A laser cutting machine stands on a welded steel bed. This is the lowest long member of its left side frame. 120 are needed a year.

- Length 4204 mm, closed by welded end plates.
- Nine posts, 203 mm square, are welded on top, at 102, 617, 1132, 1647, 2162, 2677, 3192, 3647 and 4102 mm from the front end.
- Four levelling feet stand below at 140, 1640, 3140 and 3985 mm, 70 mm outward of the centre line. Their plates are welded to the underside. Each M24 screw can rise 35 mm above that underside.
- The side carries 2.1 t, spread along it. Between feet it may sag 0.1 mm at most.
- Room: 210 mm wide, 160 mm high.
- Indoors, with cutting dust.

Sag decides here, not strength. The longest span between feet is 1500 mm and the load is 20.6 kN over 4204 mm, or 4.9 N/mm. A hollow section of 203.2 x 152.4 x 9.5 mm has I near 22 x 10⁶ mm⁴. As a simple beam it sags about 0.07 mm and sees 4 to 5 MPa.

Its 203.2 mm width matches the posts, so their walls stand over its side walls. S235 welds without preheating at this thickness.

The tube is sawn to length and drilled. The only holes are four of 28 mm in the lower wall, offset 70 mm outward, which let the M24 screws rise inside. The upper wall stays whole under the posts.

The part in FreeCAD (millimetres):

```python
"""Bottom tube left."""

import FreeCAD as App
import Part
from FreeCAD import Vector

UP = Vector(0, 0, 1)
DOWN = Vector(0, 0, -1)
FRAME_X, TUBE_W, TUBE_H, TUBE_WALL, TUBE_R = 970, 203.2, 152.4, 9.525, 19
BED_FRONT = -170
BED_REAR = 4034
BED_L = BED_REAR - BED_FRONT
FEET_X = 1040
FEET_Y = (-30, 1470, 2970, 3815)


def holes(part, points, d, depth, way=UP):
    """Holes into a face that looks along way; a through thread is such a hole at its major diameter."""
    return part.cut([Part.makeCylinder(d / 2, depth, p, -way) for p in points])


def rounded_bar(w, h, length, radius):
    """A bar along y from the x-z plane, with its long edges rounded."""
    bar = Part.makeBox(w, length, h, Vector(-w / 2, 0, -h / 2))
    return bar.makeFillet(radius, [e for e in bar.Edges if e.BoundBox.YLength > length / 2])


def hollow_section(w, h, wall, radius, length):
    outside = rounded_bar(w, h, length, radius)
    inside = rounded_bar(w - 2 * wall, h - 2 * wall, length, radius - wall)
    return outside.cut(inside)


side = -1

tube = hollow_section(TUBE_W, TUBE_H, TUBE_WALL, TUBE_R, BED_L)
feet = [Vector(side * (FEET_X - FRAME_X), y - BED_FRONT, -TUBE_H / 2) for y in FEET_Y]
tube = holes(tube, feet, 28, TUBE_WALL, DOWN)  # room for the levelling screws

result = tube
Part.show(result)
```
